Two upright cheeks carry a small classroom robot's body. One shape must serve left and right; 4,000 are needed a year. Datum: axle at the inner face, y rearward, z up, in mm.

- Gear motor inside: M3 screws at y ±8.75, z -20.5; 4 mm peg at z -11.25; stall torque 0.08 N m.
- A 16 mm hub turns on the axle, entering 1 mm from outside.
- Front panel, y -14.5 to -12: ears cross at z 4.2 to 12.5 and -25.3 to -21.5; their 1 mm lips hook outside.
- Rear panel, y 12 to 14.5: rises from below to z -6; hooks catch at z 16.
- Battery panel tab: y 19 to 21.5, z -16.5 to -0.5.
- Deck, 2.5 thick: top front edge at y -11.6, z 27.4, rising 12° rearward; 6 mm tabs centred 9 and 31 along it.
- Shield the battery box, y 23.5 to 38.5, at least from z -20 to 5.
- Indoors; 0.7 m falls, robot 196 g.
- Stay within 57 mm of the axle.

Every interface lies in one plane, so the cheek is a flat profile, laser cut from 2.5 mm MDF. The same piece serves either side, with its other face inward.

The 18 mm axle hole clears the hub by 1 mm all round. A 4.3 mm slot runs down from it for the motor's peg. At stall the two screws carry 80 / 17.5 = 4.6 N, only 0.6 MPa on the holes' edges.

Two notches at the front take the ears, and the tongue between them gives the lips an edge to catch. The rear panel's slot is 2.8 mm wide, with 1 mm chamfers at its mouth. The lower edge of a window is the sill for the hooks.

Tab slots have 0.3 mm of play across the sheet but are 0.04 mm tight along the tab. The rear edge reaches y 39 to cover the middle of the battery box. Thin places are 1.65 to 1.8 mm beside the motor screws and 2.55 mm above the deck's slots; a drop test must prove both.

The model, in FreeCAD:

```python
"""Side plate, drawn flat about the axle: x is the brief's y (rearward), y is its z (up), and the sheet's thickness lies along z."""

import math
import FreeCAD as App
import Part
from FreeCAD import Vector

SHEET = 2.5  # fibreboard of all wooden pieces
PLAY = 0.3  # of a tab or lip in its slot, as the sheet varies by 0.2
TIGHT = 0.04  # of a push fit, which only takes out the rattle: lips and hooks do the holding
BACKING_D = 16
PLATE_Y = 12  # from the axle to the front and to the rear plate, which pass the motor screws and nuts
UPPER_EAR, LOWER_EAR = (4.2, 12.5), (-25.3, -21.5)
LAP_Z = -6
LEAD_IN = 1  # chamfer at the mouth of a slot
SIDE_FRONT, SIDE_BOTTOM = -15.3, -30
SIDE_REAR, SIDE_WAIST, SIDE_HEEL = 39, (-22, 8), 31  # the cheek beside the battery box
SIDE_TOP, SIDE_TOP_L = 2.7, 36.5  # above and along the deck
SILL_Z = 16
SIDE_WINDOW = [(-7, SILL_Z), (19.5, SILL_Z), (17, 27), (-7, 22)]
AXLE_HOLE = BACKING_D + 2
M3_HOLE = 3.2
DECK_Y = -11.6
DECK_Z = 27.4
DECK_SLOPE = 12
DECK_TABS = (9, 31)
DECK_TAB_L = 6
BATTERY_PLATE_Y = 19
BATTERY_TAB_Z = -8.5
BATTERY_TAB_L = 16
MOUNT_X, MOUNT_PITCH = -20.5, 17.5  # the TT motor's standard M3 holes
PEG_D = 4
MODULE = 0.5
STAGES = [(9, 36), (16, 29), (14, 31)]  # teeth of pinion and gear in the motor's spur stages; the first pair's centre distance places the peg
PIN_X = -MODULE * sum(STAGES[0]) / 2


def on_deck(along, above):
    """A point of the side plate, measured from the deck's upper front edge."""
    point = App.Rotation(Vector(0, 0, 1), DECK_SLOPE).multVec(Vector(along, above, 0))
    return point.x + DECK_Y, point.y + DECK_Z


def along_deck(y, above):
    """How far from the deck's front edge a plate's face at y passes that level."""
    slope = math.radians(DECK_SLOPE)
    return (y - DECK_Y + above * math.sin(slope)) / math.cos(slope)


def corners(solid, points):
    """The upright edges of a sheet at these points."""
    middles = [Vector(x, y, SHEET / 2) for x, y in points]
    return [e for e in solid.Edges if any(e.CenterOfMass.distanceToPoint(m) < 0.01 for m in middles)]


def sheet(points):
    """A polygon in the thickness of the sheet."""
    outline = Part.makePolygon([Vector(x, y, 0) for x, y in points + points[:1]])
    return Part.Face(outline).extrude(Vector(0, 0, SHEET))


def slot(length, width, centre, angle=0):
    """A rectangular cutter through the sheet."""
    box = Part.makeBox(length, width, SHEET, Vector(-length / 2, -width / 2, 0))
    return box.rotated(Vector(0, 0, 0), Vector(0, 0, 1), angle).translated(Vector(centre[0], centre[1], 0))


front_top = on_deck(along_deck(SIDE_FRONT, SIDE_TOP), SIDE_TOP)
rear = [(SIDE_HEEL, SIDE_BOTTOM), (SIDE_REAR, SIDE_WAIST[0]), (SIDE_REAR, SIDE_WAIST[1])]
rear_top = on_deck(SIDE_TOP_L + 1, SIDE_TOP)
gap, lap_rear = PLAY / 2, PLATE_Y + SHEET + PLAY
lap = [(PLATE_Y, SIDE_BOTTOM), (PLATE_Y, LAP_Z), (lap_rear, LAP_Z), (lap_rear, SIDE_BOTTOM)]  # for the rear plate

plate = sheet([(-PLATE_Y, SIDE_BOTTOM), *lap, *rear, rear_top, front_top,
               (SIDE_FRONT, UPPER_EAR[1] + gap), (-PLATE_Y, UPPER_EAR[1] + gap), (-PLATE_Y, UPPER_EAR[0] - gap), (SIDE_FRONT, UPPER_EAR[0] - gap),
               (SIDE_FRONT, LOWER_EAR[1] + gap), (-PLATE_Y, LOWER_EAR[1] + gap)])
plate = plate.makeFillet(5, corners(plate, rear))
plate = plate.makeChamfer(LEAD_IN, corners(plate, [lap[0], lap[-1]]))
plate = plate.makeFillet(1.5, corners(plate, [rear_top, (-PLATE_Y, SIDE_BOTTOM)]))

window = sheet(SIDE_WINDOW)
window = window.makeFillet(2, corners(window, SIDE_WINDOW))

# the axle hole, running into the slot for the gearbox's peg
axle_r, peg_r = AXLE_HOLE / 2, (PEG_D + PLAY) / 2
mouth = -math.sqrt(axle_r**2 - peg_r**2)
keyhole = Part.Wire([
    Part.Arc(Vector(peg_r, mouth, 0), Vector(0, axle_r, 0), Vector(-peg_r, mouth, 0)).toShape(),
    Part.LineSegment(Vector(-peg_r, mouth, 0), Vector(-peg_r, PIN_X, 0)).toShape(),
    Part.Arc(Vector(-peg_r, PIN_X, 0), Vector(0, PIN_X - peg_r, 0), Vector(peg_r, PIN_X, 0)).toShape(),
    Part.LineSegment(Vector(peg_r, PIN_X, 0), Vector(peg_r, mouth, 0)).toShape(),
])

cutters = [window, Part.Face(keyhole).extrude(Vector(0, 0, SHEET))]
for x in (-MOUNT_PITCH / 2, MOUNT_PITCH / 2):  # TT motor holes
    cutters.append(Part.makeCylinder(M3_HOLE / 2, SHEET, Vector(x, MOUNT_X, 0)))
for along in DECK_TABS:
    cutters.append(slot(DECK_TAB_L - TIGHT, SHEET + PLAY, on_deck(along, -SHEET / 2), DECK_SLOPE))
cutters.append(slot(SHEET + PLAY, BATTERY_TAB_L - TIGHT, (BATTERY_PLATE_Y + SHEET / 2, BATTERY_TAB_Z)))

result = plate.cut(cutters)
Part.show(result)
```
